- End of a kitchen tap's spout: turns the water down into the aerator.
- Datum: the face that the aerator screws up to, on the aerator's axis.
- Aerator: M24 x 1 male, neck 4.5 mm long. Its flat washer reaches 5.3 mm above the datum when free and must be pressed on a shoulder.
- Spout tube: 28 x 12 mm flat oval, square to the aerator's axis. It ends 14 mm behind that axis, centred 8.3 mm up. Its mouth is 25.4 x 9.4 mm and 5 mm deep, for a brazed joint.
- At least 6 mm of clear passage; water to 70 °C.
- 50 N down on the head when someone leans on it.
- In full view; should flow into the tube.
- 50,000 a year.

A short, solid lump with a thread, a braze joint and a polished outside suits hot-forged brass CW617N. Drafts of 2 degrees below and 5 above the tube's middle let it leave the dies. The round nose is 27 mm across, which leaves just over 1 mm round the thread, and it blends into the tube's 28 x 12 mm oval.

The aerator seat is 5 mm deep, so the washer is pressed by 0.3 mm. A 24.2 mm runout lets the thread finish before the shoulder. Above it a 16.5 mm chamber meets a 14 x 6 mm duct from the tube, which keeps the 6 mm passage.

The spigot is 25.2 x 9.2 mm and 4.5 mm long. That gives 0.1 mm all round for silver braze and stops short of the end of the tube's sized mouth.

The part in CadQuery (millimetres):

```python
"""Outlet head."""

from math import radians, tan
import cadquery as cq

AERATOR_D = 24
AERATOR_NECK = 4.5
TUBE_W, TUBE_H = 28, 12  # one flat-oval section from root to head
BRAZE_GAP = 0.1
NOSE_D, NOSE_ROUND, NOSE_DROP, STUB_L, STUB_W = 27, 4, 2.3, 14, 26
NOSE_DRAFT = (2, 5)  # below and above the tube's middle
NOSE_MID, NOSE_H = NOSE_DROP + TUBE_H / 2, NOSE_DROP + TUBE_H
LAP_WALL = 1.3
SPIGOT_L, SPIGOT_IN = 4.5, LAP_WALL + BRAZE_GAP
AERATOR_DEPTH, RUNOUT_D, RUNOUT_W = AERATOR_NECK + 0.5, 24.2, 1.5  # M24 x 1 aerator seat
CHAMBER_D, CHAMBER_TOP, DUCT_W, DUCT_H, DUCT_END = 16.5, 11.8, 14, 6, 3


def make_head_outside():
    """The round nose, which flows into the tube's section."""
    r, (below, above) = NOSE_D / 2, (tan(radians(a)) for a in NOSE_DRAFT)
    nose = (
        cq.Workplane("XZ")
        .polyline([(0, 0), (r - NOSE_MID * below, 0), (r, NOSE_MID), (r - TUBE_H / 2 * above, NOSE_H), (0, NOSE_H)])
        .close()
        .revolve(360, (0, 0, 0), (0, 1, 0))
        .edges(">Z")
        .fillet(NOSE_ROUND)
    )
    stub = (
        cq.Workplane("YZ", origin=(0, 0, NOSE_MID))
        .slot2D(STUB_W, TUBE_H)
        .workplane(offset=STUB_L)
        .slot2D(TUBE_W, TUBE_H)
        .loft(ruled=True)
    )
    return nose.union(stub)


spigot = (  # brazed into the tube
    cq.Workplane("YZ", origin=(STUB_L, 0, NOSE_MID))
    .slot2D(TUBE_W - 2 * SPIGOT_IN, TUBE_H - 2 * SPIGOT_IN)
    .extrude(SPIGOT_L)
)
aerator_seat = cq.Workplane("XY").circle(AERATOR_D / 2).extrude(AERATOR_DEPTH)
runout = cq.Workplane("XY", origin=(0, 0, AERATOR_DEPTH - RUNOUT_W)).circle(RUNOUT_D / 2).extrude(RUNOUT_W)
chamber = cq.Workplane("XY").circle(CHAMBER_D / 2).extrude(CHAMBER_TOP)
duct = (
    cq.Workplane("YZ", origin=(DUCT_END, 0, CHAMBER_TOP - DUCT_H / 2))
    .slot2D(DUCT_W, DUCT_H)
    .extrude(STUB_L + SPIGOT_L)
)

result = make_head_outside().union(spigot).cut(aerator_seat).cut(runout).cut(chamber).cut(duct)
```
